This is the body of a desktop robot arm's base. Heights are from the bench, angles about the waist's axis from the supply inlet.

- Carry a deck, a 92.8 mm disc with its underside at 31.4 mm, and a floor whose three pads end at 5.4 mm. Both take screws of 2.9 to 3 mm on a 42 mm radius at 90°, 215° and 325°, and have a flat 44.9 mm from the axis at 180°.
- At 0°, admit from below an XT30 socket that needs an 11 mm opening up to 21 mm. The board tab behind it is 13.8 mm wide and ends 47.1 mm out.
- At 180°, hold a snap-in rocker switch (cut-out 19.4 × 13 mm) centred at 23.5 mm.
- On the 90° side, pass a mini-USB plug at 18 mm height, 22.6 mm off centre toward the switch.
- A 98 mm turntable turns above, its underside at 51 mm.
- Fix to the bench with 4 mm screws, inside a 150 mm circle.
- Withstand 0.39 N m of tilt and 1.0 N m of twist.
- 30 a year.

The drum has to join two discs, three openings and the bench. One PLA print does that, and 30 a year justify no tooling. It is printed upright; the column feet and the tops of the openings need supports.

The bore is 93.2 mm, which leaves the discs 0.2 mm a side. With a 2.4 mm wall the outside is 98 mm, level with the turntable, and the 50 mm height leaves 1 mm under it.

Three 7.5 mm columns run from 5.4 to 31.4 mm. One 2.3 mm pilot hole through each takes the deck's screw from above and the floor's from below.

The switch needs a flat seat, so the wall there becomes a flat panel. Its inner face also clocks both discs. The inlet is open at the bottom because the socket rises with the floor.

Four 5 mm tabs have 4.5 mm holes on a 57 mm radius. Twist loads each with 1.0 N m / (4 × 57 mm) = 4.4 N. They reach 128 mm across.

CAD program (CadQuery, mm):

```python
"""Drum."""

from math import cos, radians, sin
import cadquery as cq

PILOT_29 = 2.3
LEAD_IN = 0.4
DRUM_D, DRUM_H, DRUM_WALL = 98, 50, 2.4
TAB_R, TAB_W, TAB_T, TAB_HOLE = 57, 14, 5, 4.5
TAB_COUNT = 4
PORT_W, PORT_Z1 = 11, 21  # the XT30 socket stands in it, flush with the wall
PORT_GROOVE_W, PORT_GROOVE_X = 14.4, 47.4  # behind it, for the socket's lugs and the board's tab
USB_W, USB_H, USB_Z = 13, 11, 18  # passes a mini-USB plug
SWITCH_CUT, SWITCH_Z, SWITCH_X = (19.4, 13), 23.5, -47.5  # cut-out of a 21 x 15 rocker switch
COLUMN_R, COLUMN_D, COLUMN_ANGLES, COLUMN_Z = 42, 7.5, (90, 215, 325), 5.4  # carry floor and deck
DECK_Z = 31.4
DECK_T = 3.6
NANO_X = -22.6
UP = (True, True, False)
DRUM_BORE = DRUM_D - 2 * DRUM_WALL


def polar(r, angle):
    return r * cos(radians(angle)), r * sin(radians(angle))


COLUMNS = [polar(COLUMN_R, angle) for angle in COLUMN_ANGLES]


def pilots(body, places, z, d, depth):
    """Pilot holes down from each place, with a lead-in."""
    top = cq.Workplane("XY", origin=(0, 0, z))
    return body.copyWorkplane(top).pushPoints(places).cskHole(d, d + 2 * LEAD_IN, 90, depth)


inner = DRUM_BORE / 2
tabs = (
    cq.Workplane("XY")
    .polarArray(TAB_R - TAB_W / 2, 45, 360, TAB_COUNT)
    .slot2D(2 * TAB_W, TAB_W)
    .extrude(TAB_T)
)
drum = (
    cq.Workplane("XY")
    .circle(DRUM_D / 2)
    .extrude(DRUM_H)
    .faces(">Z")
    .edges()
    .chamfer(0.6)
    .union(tabs)
    .copyWorkplane(cq.Workplane("XY", origin=(0, 0, TAB_T)))
    .polarArray(TAB_R, 45, 360, TAB_COUNT)
    .cskHole(TAB_HOLE, TAB_HOLE + 2, 90, TAB_T)
    .cut(cq.Workplane("XY").circle(inner).extrude(DRUM_H))
)

# flat panel for the switch, and the two ports
drum = drum.union(
    cq.Workplane("XY", origin=(SWITCH_X, 0, 0)).box(
        DRUM_WALL, SWITCH_CUT[0] + 4, DECK_Z + DECK_T, centered=(False, True, False)
    )
)
flat = SWITCH_CUT[1] / 2 + 1.5
drum = drum.cut(
    cq.Workplane("XZ", origin=(SWITCH_X, 0, SWITCH_Z))
    .polyline([(0, -flat), (0, flat), (-2, flat + 3), (-2, -flat - 3)])
    .close()
    .extrude(SWITCH_CUT[0], both=True)
)
drum = drum.cut(
    cq.Workplane("XY", origin=(SWITCH_X, 0, SWITCH_Z)).box(3 * DRUM_WALL, *SWITCH_CUT)
)
port = cq.Workplane("XY", origin=(inner, 0, 0))  # open below, where the socket slides in
drum = drum.cut(port.box(3 * DRUM_WALL, PORT_W, PORT_Z1, centered=UP))
drum = drum.cut(port.box(2 * (PORT_GROOVE_X - inner), PORT_GROOVE_W, PORT_Z1, centered=UP))
drum = drum.cut(
    cq.Workplane("XY", origin=(NANO_X, inner - 4, USB_Z)).box(USB_W, 16, USB_H)
)

# columns, with one pilot hole for the deck's screw and the floor's
column = (
    cq.Workplane("XY", origin=(0, 0, COLUMN_Z))
    .moveTo(COLUMN_R, 0)
    .circle(COLUMN_D / 2)
    .extrude(DECK_Z - COLUMN_Z)
    .union(
        cq.Workplane("XY", origin=(COLUMN_R, 0, COLUMN_Z)).box(
            inner - COLUMN_R + 1, COLUMN_D, DECK_Z - COLUMN_Z, centered=(False, True, False)
        )
    )
)
for angle in COLUMN_ANGLES:
    drum = drum.union(column.rotate((0, 0, 0), (0, 0, 1), angle))
drum = pilots(drum, COLUMNS, DECK_Z, PILOT_29, DECK_Z - COLUMN_Z)

result = drum
```
